This part is the air-side surface of an air-cooled chiller's condenser. Two packs stand end to end between end plates whose inner faces are 298 mm apart, so each gets half that length.

Twenty copper tubes run through the pack lengthwise, in two rows of ten, 28 mm apart both ways. They slide in at 9.52 mm and are then expanded to 9.7 mm. Sheet covers lie above and below, with 281.2 mm between their faces. Front to back there are 64 mm.

Together the packs must give 3.3 kW to 1,100 m³/h of room air, drawn in from the front. The air carries laboratory dust, and the user vacuums it off the front without tools. We need 3,000 packs a year.

Each pack has to pass 1.65 kW to air, which takes far more surface than bare tube offers. Eighty-three flat fins of 56 × 280 mm give (15,680 − 20 × 74) × 2 × 83 = 2.4 million mm², or 2.4 m².

The fins are 0.15 mm aluminium, which conducts well. No point of a fin is more than 15 mm from a collar. At 3,000 packs a year there are 249,000 fins, alike but for one in each pack, which suits a progressive die.

The die also draws a collar round each hole of every fin but the last. The collar reaches the next fin, so it sets the 1.8 mm pitch without spacers, and it gives the tube a sleeve to grip instead of a thin edge. Its bore is 9.7 mm: the tube enters with 0.18 mm of play and fills it when expanded. The last fin of each pack has plain 9.7 mm holes: with collars there too, the pack would be 83 × 1.8 = 149.4 mm long, 0.4 mm more than its half of the space.

The pack is 147.75 mm long. With one normal air gap of 1.65 mm between the two packs, 0.4 mm is left at each end plate. The fins are plain and straight from front to back, so a vacuum cleaner can draw the dust out.

The part in CadQuery (millimetres):

```python
"""Fin pack, stood on end: z runs along the tubes, y is the height and x runs front to back."""

import cadquery as cq

FINS, FIN_T, FIN_PITCH, FIN_DEPTH, TUBE_PITCH, LEVELS = 83, 0.15, 1.8, 56, 28, 10  # 83 fins in this pack, one of two
COIL_HEIGHT = LEVELS * TUBE_PITCH
EXPANDED = 9.7  # holes in fins and end plates: the hairpins are laced loose, then expanded to this

fins = (
    cq.Workplane("XY")
    .pushPoints([(0, 0, k * FIN_PITCH) for k in range(FINS)])
    .box(FIN_DEPTH, COIL_HEIGHT, FIN_T, centered=(True, True, False))
)
tubes = cq.Workplane("XY").rarray(TUBE_PITCH, TUBE_PITCH, 2, LEVELS)
collars = tubes.circle(EXPANDED / 2 + FIN_T).extrude((FINS - 1) * FIN_PITCH + FIN_T)
bores = tubes.circle(EXPANDED / 2).extrude(FINS * FIN_PITCH)
pack = fins.union(collars).cut(bores)

result = pack
```
